The outer joint of a robotic finger is moved by a link, whose pins have play. A spring is to push the outer piece always to the same side of that play.

- It sits round a 3 mm pivot, between bush ends 4.7 mm apart.
- The joint bends through 82°; bending must load the spring further.
- With the finger open it must give more than 6.8 N mm.
- One end can bear on the inner piece's roof, 9.1 mm above the pivot and 17 mm behind it. The other can bear on the outer piece's roof, 6.3 mm above and 10 mm in front.
- A link, 1.5 mm thick, lies in the middle plane. Its rounded end, of 2.6 mm radius, turns on a 2.5 mm pin, 5.2 mm behind the pivot and 3.4 above.
- The joint is open to room air.

All four fingers use the same spring, so 8,000 are needed a year.

A torsion spring fits, since the room is a narrow ring round a pivot. The difficulty is to have enough moment at the open end without overstressing the wire 82° later. That calls for many turns and a large preload.

I coil 0.5 mm music wire at a mean radius of 2.4 mm, with 6.7 turns when free. It is wound up by 99° with the finger open and by 181° when closed. At about 5.7 N mm per radian this gives 10 and 18 N mm, or 18 / 0.0123 mm³ = 1,470 MPa at most, some 60% of the wire's strength. Friction and the coil leaning on its pivot cost part of the open moment; I estimate 7.7 N mm remain, to be tested.

Fully wound, the coil is 4.3 mm wide and still fits between the bushes. The legs leave at its two sides and so pass beside the link; the rear one is cranked round the link's pin. The spring is zinc-plated against rust, then baked to drive out hydrogen.

The model, in FreeCAD:

```python
"""Index spring, drawn as the partly bent finger holds it: wound up by 149° from its free shape.
The pivot is the z axis, with x toward the fingertip and y up to the roofs."""

import math
import FreeCAD as App
import Part
from FreeCAD import Vector

OPEN_ANGLE = 103
BENT = 53
FIRST_L = 27
FIXED_PIN = (-4.8, -4.6)  # on the knuckle bracket
EAR_PIN = (-5.2, 3.4)  # on the outer shell
FIRST_ROOF = 9.1
FINGER_LINK_L = 26.65
wire, radius, pitch, free = 0.5, 2.4, 0.53, 2425
LEG_L, LEG_ANGLE, LEG_R = 5.5, 25, 1


def turn(degrees):
    return complex(math.cos(math.radians(degrees)), math.sin(math.radians(degrees)))


def angle(way):
    return math.degrees(math.atan2(way.imag, way.real))


def unit(way):
    return way / abs(way)


def vector(point, z=0):
    return Vector(point.real, point.imag, z)


def meet(a, a_reach, b, b_reach):
    """The point at these distances from a and b, on the right of the way from a to b."""
    gap = abs(b - a)
    along = (a_reach ** 2 - b_reach ** 2 + gap ** 2) / (2 * gap)
    return a + unit(b - a) * complex(along, -math.sqrt(a_reach ** 2 - along ** 2))


def spring_legs():
    """The tips of both legs about the pivot, in x and z of the piece before it. They press on the roofs of both shells."""
    first, ear_arm = OPEN_ANGLE + BENT, complex(*EAR_PIN).conjugate()
    middle, fixed = FIRST_L * turn(first), complex(*FIXED_PIN)  # from the knuckle
    ear = meet(fixed, FINGER_LINK_L, middle, abs(ear_arm))
    outer = angle((ear - middle) / ear_arm) % 360
    return complex(-17, FIRST_ROOF - 0.18), complex(10, 6.1) * turn(first - outer)


# It is wound clockwise, so that closing the digit winds it up.
start, end = spring_legs()
crank_center = complex(-LEG_L, radius + LEG_R) * turn(LEG_ANGLE)
to_crank = crank_center - start
enters = angle(to_crank) - math.degrees(math.asin(LEG_R / abs(to_crank)))
leaves = angle(end) - math.degrees(math.asin(radius / abs(end)))
legs = [math.sqrt(abs(to) ** 2 - r ** 2) for to, r in ((to_crank, LEG_R), (end, radius))]
wound = free + (LEG_ANGLE - leaves - free) % 360
width = pitch * wound / 360

steps = 12 * round(free / 360)
coil = [vector(radius * turn(LEG_ANGLE + 90 - wound * k / steps), width * (0.5 - k / steps)) for k in range(steps + 1)]
ways = [vector(turn(LEG_ANGLE - wound * k / steps), -pitch / math.tau / radius * (0 < k < steps)) for k in range(steps + 1)]
tip, heading = vector(start, width / 2), vector(turn(enters))

leg_end = tip + heading * legs[0]
crank_middle = vector(crank_center + LEG_R * turn((enters + LEG_ANGLE) / 2 - 90), width / 2)
crank_end = coil[0] - ways[0] * LEG_L
edges = [
    Part.LineSegment(tip, leg_end).toShape(),
    Part.Arc(leg_end, crank_middle, crank_end).toShape(),
    Part.LineSegment(crank_end, coil[0]).toShape(),
]
handle = 4 / 3 * radius * math.tan(math.radians(wound / steps) / 4)
for k in range(steps):
    winding = Part.BezierCurve()
    winding.setPoles([coil[k], coil[k] + ways[k] * handle, coil[k + 1] - ways[k + 1] * handle, coil[k + 1]])
    edges.append(winding.toShape())
edges.append(Part.LineSegment(coil[-1], coil[-1] + ways[-1] * legs[1]).toShape())

path = Part.Wire(edges)
profile = Part.Wire([Part.Circle(tip, heading, wire / 2).toShape()])

result = path.makePipeShell([profile], True, False, 1)
Part.show(result)
```
